This part joins a hollow reducer to a robot's forearm and turns with it. Heights run from the reducer's output face toward the forearm. That face is 110 mm across, with eight M8 threads on a 92 circle and grease passages at radius 29, and is sealed by an O-ring of 70 mm bore and 2.5 cord. Behind it stands the fixed case: 140 mm across up to -5, and 182 across from -45 to -25, with screw heads up to -17. The fixed elbow begins at -45 and bears the other zero mark, which is on the dowel's side when the joint is at zero. The forearm's 190 mm flange lies at +20, with a 132 spigot 3.5 long, six M8 bolts on a 168 circle and a 5 mm dowel at radius 84. A 28 mm cable tube with three M4 screws on a 40 circle passes through the centre, and an O-ring of 27.5 mm bore and 2 cord under its flange keeps the grease in. Tilt is about 400 N m at rest and torque 540 N m at peak. Grease must be fed from outside. Yearly: 400.

Everything here is round about one axis, so the part is turned from 6061-T6 bar, to 190 mm in diameter like the forearm's flange.

A 16 mm web carries the load from the inner bolt circle to the outer. Eight M8 bolts at about 18 kN hold 8×18,000×0.15×0.046 = 990 N m by friction, against 540.

Behind the web a skirt reaches back over the fixed case. It is bored in steps of 184 and 144 mm, which leaves 1 mm and 2 mm of radial gap and 2 mm beyond the screw heads. The skirt is only 3 mm thick at the back, where it carries nothing.

The forearm's threads lie outside the 144 bore, where the metal is 35 mm deep. Grease enters through an M10x1 port in the rim and a 7 mm way drilled inside the web, between two bolts, to radius 29. A groove on the rim marks zero.

The part in build123d (millimetres):

```python
"""J4 ring, between the reducer of the robot's fourth axis and the forearm.

Heights start at the skirt's back edge: the reducer's output face is at 41, and the forearm's flange at 61.
RING_BACK, RING_FRONT and J4_CARRIER_FACE are places along the robot's arm; only their differences count here.
"""

import math
from typing import NamedTuple
from build123d import *

X, Y, Z = "X", "Y", "Z"  # a sketch across X has the coordinates (y, z), across Y (x, z), across Z (x, y)
O = (0, 0)
CUT = Mode.SUBTRACT
ASIDE = Mode.PRIVATE


def polar(radius, angle, centre=O):
    return (centre[0] + radius * math.cos(math.radians(angle)), centre[1] + radius * math.sin(math.radians(angle)))


def ring(d, count, start=0.0, centre=O):
    return [polar(d / 2, start + 360 * k / count, centre) for k in range(count)]


PITCH = {3: 0.5, 4: 0.7, 5: 0.8, 6: 1, 8: 1.25, 10: 1.5, 12: 1.75, 16: 2}
CLEARANCE = {3: 3.4, 4: 4.5, 5: 5.5, 6: 6.6, 8: 9, 10: 11, 12: 13.5}
FACE_RING, FACE_CORD, FACE_GROOVE = {"J1": 110, "J2": 105, "J3": 85, "J4": 70}, 2.5, 1.9  # O-rings on the reducers' output faces
TUBE_GLAND = 3.2
TUBE_GLAND_LENGTH = 2.7
PORT_SEAT = 16  # the spot face under a grease plug
DOWEL_TIGHT = 4.97
RING_D, RING_BACK, RING_FRONT = 190, -271, -332
J4_PILOT = 140
J4_CARRIER_D = 110
J4_CARRIER_FACE = -312
J4_CASE_D = 182
J4_CARRIER_BOLTS = ring(92, 8, 22.5)
J4_TUBE_SCREWS = ring(40, 3)
J4_TUBE_D = 28
J4_GREASE_R = 29
ROOT_PILOT = 132
ROOT_DOWEL = (-84, 0)
ROOT_BOLTS = ring(168, 6, 30)


def point(axis, at, h):
    return Vector({X: (h, *at), Y: (at[0], h, at[1]), Z: (*at, h)}[axis])


def across(axis, h):
    return {X: Plane.YZ.offset(h), Y: Plane.XZ.offset(-h), Z: Plane.XY.offset(h)}[axis]


def outline(*corners):
    """A polygon; a third number rounds that corner."""
    edges, ends = [], []
    for before, corner, after in zip(corners[-1:] + corners[:-1], corners, corners[1:] + corners[:1]):
        p = Vector(corner[:2])
        a, b = ((Vector(q[:2]) - p).normalized() for q in (before, after))
        r, half = corner[2] if len(corner) > 2 else 0, math.radians(a.get_angle(b)) / 2
        ends.append([p + way * (r / math.tan(half)) for way in (a, b)])
        if r:
            edges.append(Edge.make_three_point_arc(ends[-1][0], p + (a + b).normalized() * (r / math.sin(half) - r), ends[-1][1]))
    edges += [Edge.make_line(a[1], b[0]) for a, b in zip(ends, ends[1:] + ends[:1]) if (a[1] - b[0]).length > 1e-6]
    return upward(Face(Wire(edges)))


def upward(face):
    return face if face.normal_at().Z > 0 else -face


def wrap(*circles):
    """The outline of a band laid anticlockwise round circles (u, v, r); a negative r is a hollow of the outline."""
    spans = []
    for a, b in zip(circles, circles[1:] + circles[:1]):
        angle = math.degrees(math.atan2(b[1] - a[1], b[0] - a[0]) - math.acos((a[2] - b[2]) / math.dist(a[:2], b[:2])))
        spans.append((angle, polar(a[2], angle, a), polar(b[2], angle, b)))
    edges = []
    for circle, (came, _, start), (goes, end, onward) in zip(circles, spans[-1:] + spans[:-1], spans):
        sweep = (goes - came) % 360 if circle[2] > 0 else -((came - goes) % 360)
        edges += [Edge.make_three_point_arc(start, polar(circle[2], came + sweep / 2, circle), end), Edge.make_line(end, onward)]
    return upward(Face(Wire(edges)))


def slot(a, b, width):
    return wrap((*a, width / 2), (*b, width / 2))


def feature(solids, mode):
    if mode != ASIDE:
        add(solids, mode=mode)
    return solids[0]


def pad(sketches, axis, start, end, draft=0.0, mode=Mode.ADD, edge=0.0):
    """Extrudes sketches along the axis; draft narrows them toward the end, and edge rounds the end's rim."""
    frame, rise, solids = across(axis, start), Vector(0, 0, abs(end - start)), []
    for sketch in sketches if isinstance(sketches, list) else [sketches]:
        for face in sketch.faces():
            solid = Solid.extrude_taper(upward(face), rise, draft) if draft else Solid.extrude(face, rise)
            if edge:
                solid = solid.fillet(edge, max(solid.faces(), key=lambda f: abs(f.center().Z)).edges())
            solids.append(frame.location * (solid if frame.z_dir.dot(point(axis, O, end - start)) * solid.center().Z > 0 else solid.mirror(Plane.XY)))
    return feature(solids, mode)


def spin(profile, axis=Z, at=O, mode=Mode.ADD):
    """Revolves a profile of (radius, height, corner radius)."""
    plane = Plane(point(axis, at, 0), x_dir={X: (0, 0, -1), Y: (0, 0, -1), Z: (1, 0, 0)}[axis], z_dir={X: (0, -1, 0), Y: (1, 0, 0), Z: (0, -1, 0)}[axis])
    return feature([Solid.revolve(plane * outline(*profile), 360, Axis(plane.origin, point(axis, O, 1)))], mode)


class Cut(NamedTuple):
    """One machined feature. The tool comes along the axis, meets the work at top and stops at floor."""
    kind: str
    name: str
    axis: str
    at: object
    d: float
    top: float
    floor: float
    core: float = 0
    pitch: float = 0

    @property
    def out(self):
        return 1 if self.top > self.floor else -1


def spot(name, axis, at, d, top, floor):
    return Cut("spot", name, axis, at, d, top, floor)


def drilled(name, axis, at, d, top, floor):
    return Cut("drill", name, axis, at, d, top, floor)


def reamed(name, axis, at, d, top, floor):
    return Cut("ream", name, axis, at, d, top, floor)


def tapped(name, axis, at, d, top, floor, pitch=0):
    return Cut("tap", name, axis, at, d, top, floor, pitch=pitch or PITCH[d])


def grease_port(name, axis, at, skin, face, room):
    out = math.copysign(1, face - room)
    return [spot(name, axis, [at], PORT_SEAT, skin, face), drilled(name, axis, [at], 9, face, room), tapped(name, axis, [at], 10, face, face - out * 11, 1)]


LEAD_IN = 0.6


def machine(cuts):
    """Takes the machined features out of the piece in hand."""
    for c in cuts:
        r, top = c.d / 2, c.top
        if c.kind == "face":
            pad([upward(Face(p.outer_wire().offset_2d(r))) for p in c.at], c.axis, c.floor, top, mode=CUT)
            continue
        if c.kind == "contour":
            pad([slot(*p, c.d) if isinstance(p, list) else upward(Face(p.outer_wire().offset_2d(r))) for p in c.at], c.axis, c.floor, top, mode=CUT)
            continue
        profile = [(0, top), (r, top), (r, c.floor), (0, c.floor)]
        if c.kind == "seat":
            profile[1:2] = [(r + LEAD_IN, top), (r, top - c.out * LEAD_IN)]
        if c.kind == "mouth":
            profile[1] = (r + LEAD_IN, top)
        if c.kind == "spigot":
            profile = [(r - LEAD_IN, top), (c.core / 2, top), (c.core / 2, c.floor), (r, c.floor), (r, top - c.out * LEAD_IN)]
        if c.kind == "drill":
            profile[-1] = (0, c.floor - c.out * 0.6 * r)
        if c.kind in ("tap", "ream"):
            bit, end = pilot_hole(c)
            profile[-1:] = [(bit / 2, c.floor), (bit / 2, end), (0, end - c.out * 0.3 * bit)]
        add([spin(profile, c.axis, p, ASIDE) for p in c.at], mode=CUT)


def pilot_hole(c):
    """The drill that goes before a tap or reamer, and where its full diameter ends."""
    return (c.d - c.pitch, c.floor - c.out * 2 * c.pitch) if c.kind == "tap" else (c.d - 0.25, c.floor - c.out)


class Turned(NamedTuple):
    """A round piece from the height start: its outside and its bore as steps (diameter, height reached)."""
    start: float
    outside: tuple
    bore: tuple = ()
    edge: float = 0.5
    nose: float = 0  # a 20 degree cone at the far end, so much a side, leads it into a lip seal or a seat
    grooves: tuple = ()  # square, inside or outside: (diameter at the mouth, diameter at the floor, from, to)


def contour(shape, inside=False):
    """The steps as (radius, height), with a chamfer on every edge."""
    steps, s, z, points = (shape.bore if inside else shape.outside), (-1 if inside else 1), shape.start, []
    air = 1000 if inside else 0
    for before, (d, end), after in zip([air, *(d for d, _ in steps)], steps, [*(d for d, _ in steps[1:]), air]):
        low, high = (min(shape.edge, s * (d - other) / 4) * (d > 0) for other in (before, after))
        points += [(d / 2, z + 1)] if 0 < low < 0.1 else [(d / 2 - s * low, z), (d / 2, z + low)] if low > 0 else [(d / 2, z)]
        points += [(d / 2, end - 2 * high)] if 0 < high < 0.27 else [(d / 2, end - high), (d / 2 - s * high, end)] if high > 0 else [(d / 2, end)]
        z = end
    if shape.nose and not inside:
        points[-2:] = [(d / 2, z - shape.nose / math.tan(math.radians(20))), (d / 2 - shape.nose, z)]
    return points or [(0, shape.start), (0, shape.outside[-1][1])]


def lathe(shape, mode=Mode.ADD):
    return spin(contour(shape) + contour(shape, True)[::-1], mode=mode)


RING_LENGTH, RING_SEAT = RING_BACK - RING_FRONT, RING_BACK - J4_CARRIER_FACE
RING_WEB = RING_LENGTH - 4
J4_RING = Turned(0, ((RING_D, RING_LENGTH),), (
    (J4_CASE_D + 2, 26), (J4_PILOT + 4, RING_SEAT - 3), (J4_CARRIER_D, RING_SEAT), (FACE_RING["J4"] + 2 * FACE_CORD + 0.2, RING_SEAT + FACE_GROOVE),
    (J4_TUBE_D, RING_WEB - TUBE_GLAND_LENGTH), (J4_TUBE_D + TUBE_GLAND, RING_WEB), (ROOT_PILOT, RING_LENGTH)))
RING_PORT_Z = 50
RING_PORTS = [(X, (0, RING_PORT_Z), -RING_D / 2 - 1, 3 - RING_D / 2, 18 - RING_D / 2)]
J4_RING_CUTS = [
    drilled("carrier bolts", Z, J4_CARRIER_BOLTS, CLEARANCE[8], RING_WEB, RING_SEAT - 1),
    drilled("grease way", Z, [(-J4_GREASE_R, 0)], 7, RING_SEAT + FACE_GROOVE, RING_PORT_Z),
    tapped("forearm bolts", Z, ROOT_BOLTS, 8, RING_LENGTH, RING_LENGTH - 18.5),
    tapped("cable tube screws", Z, J4_TUBE_SCREWS, 4, RING_WEB, RING_WEB - 9.5),
    reamed("forearm dowel", Z, [(-ROOT_DOWEL[0], 0)], DOWEL_TIGHT, RING_LENGTH, RING_LENGTH - 8),
    *grease_port("grease port", *RING_PORTS[0]),
    drilled("grease way", X, [(0, RING_PORT_Z)], 7, RING_PORTS[0][4], -J4_GREASE_R),
]
RING_MARK = (RING_D / 2 - 0.6, 8)  # floor and length of the J4 zero mark

with BuildPart() as part:
    lathe(J4_RING)
    machine(J4_RING_CUTS)
    pad(slot((0, -3), (0, RING_MARK[1]), 2.5), X, RING_MARK[0], RING_D, mode=CUT)

result = part.part
```
